- Job: carries and guides the nose of a small pool-cleaning robot on the pool floor. It isn't driven.
- Axle: a stainless pin, 4 mm across and 50 long, that turns with the wheel. Its middle third is grooved. Its centre lies 21 mm above the floor.
- Room, from the wheel's centre: side walls 14 mm to left and right, a ceiling 25 mm above, a rear wall 26 mm behind.
- The axle swings up to 8° about an upright line 20.5 mm to the left of the wheel's centre, which carries the wheel toward the rear wall.
- The wheel should stay near the middle of its room by itself.
- Load: about 20 N when the robot is set down full of water. Under water far less.
- Chlorinated water and sand.
- 100,000 a year.

The axle's height fixes the diameter at 42 mm. Acetal suits constant wetness and sand, and injection moulding gives the whole wheel in one shot, parted round the crown of the tread.

The tread is 14 wide and crowned by 1.2 mm, so the wheel can swivel without scrubbing on an edge. Ten notches in each shoulder give some bite on a slimy floor. A 2 mm web with five ribs a side joins rim and hub, which avoids a thick section that would sink.

The hub is 26.4 long. This leaves 0.8 mm to each side wall, so the hub itself keeps the wheel centred, and it covers all the grooved part of the pin. The bore is 3.9 in the middle and opens slightly to both ends: that is the draft for two cores, and it leads the pin in before the grooves bite.

CAD program (FreeCAD, mm):

```python
"""Front wheel, drawn lying on its side: z runs along the axle, and the origin is the wheel's centre."""

import math
import FreeCAD as App
import Part
from FreeCAD import Vector

AXLE_D = 4
WHEEL_W = 14
FRONT_D = 42
FRONT_HUB = 26.4


def slope(degrees):
    return math.tan(math.radians(degrees))


def oblong(x0, x1, y0, y1, z, grow=0.0):
    """A rectangular outline at height z, grown by so much."""
    x0, x1, y0, y1 = x0 - grow, x1 + grow, y0 - grow, y1 + grow
    return Part.makePolygon([Vector(x0, y0, z), Vector(x1, y0, z), Vector(x1, y1, z), Vector(x0, y1, z), Vector(x0, y0, z)])


def pad(x0, x1, y0, y1, z0, z1, draft=1.0):
    """A drafted block or pocket, at full size at z0."""
    return Part.makeLoft([oblong(x0, x1, y0, y1, z0),
                          oblong(x0, x1, y0, y1, z1, -abs(z1 - z0) * slope(draft))], True, True)


def polar(shape, count, start=0):
    """Copies of the shape, evenly spaced around the axle."""
    return [shape.rotated(Vector(0, 0, 0), Vector(0, 0, 1), start + i * 360 / count) for i in range(count)]


d = FRONT_D
hub = FRONT_HUB
hole = AXLE_D - 0.1

r, half, bore = d / 2, WHEEL_W / 2, hole / 2
tread = Part.Arc(Vector(r - 1.2, 0, -half), Vector(r, 0, 0), Vector(r - 1.2, 0, half)).toShape()
points = [(r - 1.2, half), (r - 3.4, half), (r - 3.6, 1), (bore + 2.2, 1), (bore + 1.9, hub / 2), (bore + 0.5, hub / 2), (bore + 0.12, hub / 2 - 0.4), (bore, 0),
          (bore + 0.12, 0.4 - hub / 2), (bore + 0.5, -hub / 2), (bore + 1.9, -hub / 2), (bore + 2.2, -1), (r - 3.6, -1), (r - 3.4, -half), (r - 1.2, -half)]
sides = Part.makePolygon([Vector(x, 0, z) for x, z in points])
profile = Part.Face(Part.Wire([tread] + sides.Edges))
part = profile.revolve(Vector(0, 0, 0), Vector(0, 0, 1), 360)

for side in (1, -1):
    rib = pad(bore + 1, r - 3, -0.75, 0.75, 0, side * (half - 2))
    part = part.fuse(polar(rib, 5)).removeSplitter()
    notch = pad(r - 2.3, r + 2, -4.3, 4.3, side * (half + 1), side * (half - 2.6))
    part = part.cut(polar(notch, 10, 18))

result = part
Part.show(result)
```
